Behind a hollow robot joint, a bundle of cables must be held central so that it doesn't rub on the turning mouth of the tube it enters. The bundle is gripped by a split rubber bush with a 14 mm bore, whose groove fits an 18 mm hole in 1.5 mm sheet. Plugs are already on the cables when they are threaded, and the bush is laid round them afterwards. Three M2.5 standoffs stand on a 65 mm circle round the joint's axis, at 60°, 180° and 300°. A signal plug at 120°, 32.5 mm out, must stay reachable. Nothing may pass a 78 mm circle. The load is the bundle's weight and its drag as the joint twists it. With two in each arm, 1,000 are needed a year.

The bush needs a thin edge and the standoffs give a flat seat, so a laser-cut blank of 1.52 mm 5052 aluminium does the job without bending.

The order of threading decides the shape. Plugs pass through the empty 18 mm eye, and the bush must then enter from the side with the cables inside it. The eye therefore has a throat 16 mm wide. That is 1 mm narrower on each side than the eye, so the rubber is squeezed through and catches. The throat points to 120°, midway between two standoffs, which also leaves the signal plug free.

A rim 5 mm wide surrounds the eye. Three arms, each 7 mm wide, run out to 2.9 mm holes. A full disc would hide the plugs behind it.

The part in build123d (millimetres):

```python
"""Harness spider 14. It holds the harness bush behind the tube's mouth, so that the bundle stays clear of that turning edge."""

from typing import NamedTuple
from build123d import *

J2_Z = 258  # shoulder axis above the floor
ARM_SEAM = -90  # y of the J2 and J3 faces
THIN_PLATE = 1.52
BOARD = 1.6
CLEAR = {2.5: 2.9, 3: 3.4, 4: 4.5}
CARRIER_FLANGE = 4
OUTPUT_FLANGE = 5
OUTPUT_HUB = 5
BEARING_WIDTH = 7
BEARING_SINK = 1.5
BRAKE_LENGTH = 15
CODE_DISC = 1.5
READ_GAP = 1.3  # from a ring to the board: a sensor of 0.9, and 0.4 of air
SHIM = 0.9
BOARD_POST = 8
SPIDER_POST = 6
TUBE_WALL = 2
TUBE_STEP = 0.5
BUSH_LIP = 2
BUSH_CATCH = 1
POST_ANGLE = 60
PLUG_ANGLE = 120
SPIDER_ARM, SPIDER_RIM = 7, 5
GRUB = (2, 4)


class Board(NamedTuple):
    name: str
    d: float
    bore: float
    posts: float  # bolt circle
    plugs: float  # radius of its two plugs
    notch: float  # radius to which the leads' notch goes
    disc: float  # of the code rings
    tracks: float  # radius midway between their two tracks, where the sensors lie
    pole_pairs: int  # on the outer, master track; the inner has one less

    master = property(lambda b: b.tracks + 1.8)  # radius of that track


LARGE_BOARD = Board("large", 76, 30, 65, 32.5, 31, 57, 24.3, 64)


class Size(NamedTuple):
    size: int
    flange: tuple  # reducer: diameter, thickness, bolt circle, screws, thread, screw length
    body: tuple  # diameter, depth below the seat
    output: tuple  # height of the face, diameter, bolt circle, screws, thread, screw length
    input: tuple  # height of its end, diameter, bolt circle, shaft, bore
    motor: tuple  # stator, stack, end winding, air gap's diameter, rotor's bore
    bearing: tuple  # journal, outside
    hollow: float  # the rotor shaft's bore, which lets its screws pass
    carrier: float
    brake: float
    tube: float  # the cable tube's seats, in the output flange and under the code ring
    hole: float  # cable hole in the driven link
    wall: float  # the driven link under the output screws
    board: Board

    out = property(lambda s: s.output[0])
    pilot = property(lambda s: s.output[1] + 6)  # the output flange in the driven link
    seal_z = property(lambda s: s.out - 7)
    heads = property(lambda s: s.out + OUTPUT_FLANGE + s.wall)
    pad = property(lambda s: s.output[2] / 2 + s.output[4] - 0.2)  # radius of the face under those heads
    stack_top = property(lambda s: s.input[0] - 1.5)
    stack_foot = property(lambda s: s.stack_top - s.motor[1])
    end_wall = property(lambda s: s.stack_foot - s.motor[2] - 2.5)
    rear = property(lambda s: s.end_wall - BEARING_WIDTH - BEARING_SINK)
    brake_rear = property(lambda s: s.rear - BRAKE_LENGTH)
    brake_pcd = property(lambda s: s.brake - 7)
    flats = property(lambda s: s.bearing[0] - 1.4)
    board_front = property(lambda s: s.brake_rear - BOARD_POST)
    board_rear = property(lambda s: s.board_front - BOARD)
    plate_front = property(lambda s: s.board_rear - BOARD_POST)
    plate_rear = property(lambda s: s.plate_front - THIN_PLATE)
    spider_rear = property(lambda s: s.plate_rear - SPIDER_POST - THIN_PLATE)
    tail = property(lambda s: s.spider_rear - BUSH_LIP)
    motor_hub = property(lambda s: s.flats + 2 * GRUB[1] + 0.4)  # of the code rings
    output_hub = property(lambda s: s.tube + 2 * GRUB[1] + 1)
    motor_shim = property(lambda s: (s.hollow, s.flats - 0.1))  # bore and outside
    output_shim = property(lambda s: (s.tube + 0.2, s.tube + 2))
    nose = property(lambda s: s.out + OUTPUT_FLANGE + OUTPUT_HUB)
    hub = property(lambda s: s.tube / 2 + 3)  # radii of the output flange's hub, and of the lip on which the tube stops
    mouth = property(lambda s: s.way + 0.5)
    way = property(lambda s: s.tube / 2 + TUBE_STEP - TUBE_WALL)  # radii of the tube's bore, and of its flat and its tail bush
    tail_seat = property(lambda s: s.tube / 2 - TUBE_STEP)
    tube_stop = property(lambda s: s.nose - 2)
    ring_stop = property(lambda s: s.board_rear - READ_GAP + SHIM)  # the tube's shoulder and the rotor shaft's end, on which the code rings' shims lie
    shaft_end = property(lambda s: s.board_front + READ_GAP + CODE_DISC + SHIM)
    tube_end = property(lambda s: s.plate_rear - 1.5)
    window = property(lambda s: max(s.motor[0] / 2 - 5, s.bearing[1] / 2 + 1.5))  # radii at which the leads' window begins, and at which they pass the brake
    lead = property(lambda s: s.motor[0] / 2 + 0.5)
    socket = property(lambda s: s.carrier / 2 - 6)


SIZE_25 = Size(25, (115, 9, 102, 12, 4, 20), (90, 27.5), (21, 76, 57, 12, 4, 20), (-33.5, 42, 35.5, 35, 29), (85, 18, 5.5, 63, 52), (50, 65), 45, 94, 90, 27, 40, 9.5, LARGE_BOARD)


class Joint(NamedTuple):
    name: str
    size: Size
    ratio: int
    at: Location
    holder: str  # the body that carries the motor
    driven: str  # the body on the output
    range: tuple  # from the pose as drawn
    speed: int
    torque: tuple  # N m: the reducer's at 2000 rpm and its largest average; the joint's rated, which is motor x ratio x 0.65 or that average; the peak
    bush: int = 0  # bore of the harness bush behind it


def frame(origin, z, x):
    return Plane(origin, x_dir=x, z_dir=z).location


X = Vector(1, 0, 0)
Y = Vector(0, 1, 0)
J2 = Joint("J2", SIZE_25, 120, frame((0, ARM_SEAM - CARRIER_FLANGE, J2_Z), -Y, X), "shoulder", "upper arm", (-150, 150), 210, (87, 140, 140, 217), 14)


def circle_of(pcd, count, start=None, z=0):
    """Places on a bolt circle; unless told otherwise, a dowel at angle 0 falls between two of them."""
    start = 180 / count if start is None else start
    return [Pos(0, 0, z) * Rot(0, 0, start + 360 * k / count) * Pos(pcd / 2, 0, 0) for k in range(count)]


def open_eye(bore):
    """The eye for a harness bush. Plugs pass it while it is empty; the bush is then laid round the bundle and pushed in through the throat, which opens toward +x."""
    eye = bore / 2 + BUSH_LIP
    with BuildSketch() as cut:
        Circle(eye)
        Rectangle(3 * eye, 2 * (eye - BUSH_CATCH), align=(Align.MIN, Align.CENTER))
    return cut.sketch


joint = J2

eye = joint.bush / 2 + BUSH_LIP
with BuildPart() as spider:
    with BuildSketch():
        Circle(eye + SPIDER_RIM)
        for post in circle_of(joint.size.board.posts, 3, POST_ANGLE):
            SlotCenterPoint(post.position / 2, post.position, SPIDER_ARM)
        add(open_eye(joint.bush), rotation=PLUG_ANGLE, mode=Mode.SUBTRACT)
        with Locations(*circle_of(joint.size.board.posts, 3, POST_ANGLE)):
            Circle(CLEAR[2.5] / 2, mode=Mode.SUBTRACT)
    extrude(amount=THIN_PLATE)

result = spider.part
```
